A tow tractor's battery, 330 mm wide and 490 kg, rolls sideways into a bay between two upright steel walls 375 mm apart. Near each end of each wall stands a gate guide: a channel 20 × 20 mm with 4 mm walls, its open side facing the bay. The battery must not catch on it. Design the piece that leads the battery past.

Datum: the channel's centre line on the wall face, at the channel's top end. The battery's side reaches from 98 mm below this point to 480 mm above it. A gate 10 mm thick, its edge 5 mm from the wall, lifts out through the channel and on up past the datum. The battery comes from either direction, up to 8 mm off line, and can press on one piece with 1.5 kN. The vehicle's side is 55 mm outboard of the datum. Indoor use; 1,600 a year.

The piece has to be a ramp both ways and still let the gate through. I cut it from 8 mm S235 plate by laser, since the whole shape is one flat outline, and weld it to the wall on top of the channel.

It is 90 mm long. The middle 20 mm stands 20 mm proud, level with the channel. On each side a 35 mm slope at 15° falls by 9.4 mm, which covers the 8 mm of misalignment. The outer end lies 45 mm from the centre, inside the vehicle's side.

A slot 12 mm wide starts 4 mm from the wall and continues the channel's inside, so the gate has 1 mm of room on each face and at its edge. Beside the slot, two lands of 4 × 8 mm take the battery: 1,500 / 64 = 23 MPa.

The part in CadQuery (millimetres):

```python
"""Battery ramp."""

import math
import cadquery as cq


def tan(a):
    return math.tan(math.radians(a))


RAMP_L = 35
RAMP_ANGLE = 15
RAMP_T = 8
GUIDE = (20, 20, 4)


def ramped(length):
    """A rubbing strip for the battery, with a lead-in at each end."""
    end_h = GUIDE[1] - RAMP_L * tan(RAMP_ANGLE)
    return [
        (length / 2, 0),
        (length / 2, end_h),
        (length / 2 - RAMP_L, GUIDE[1]),
        (RAMP_L - length / 2, GUIDE[1]),
        (-length / 2, end_h),
        (-length / 2, 0),
    ]


w, h, wall = GUIDE
result = (
    cq.Workplane("XY")
    .polyline(ramped(w + 2 * RAMP_L))
    .close()
    .extrude(RAMP_T)
    .moveTo(0, (wall + h) / 2)
    .rect(w - 2 * wall, h - wall)
    .cutThruAll()
)
```
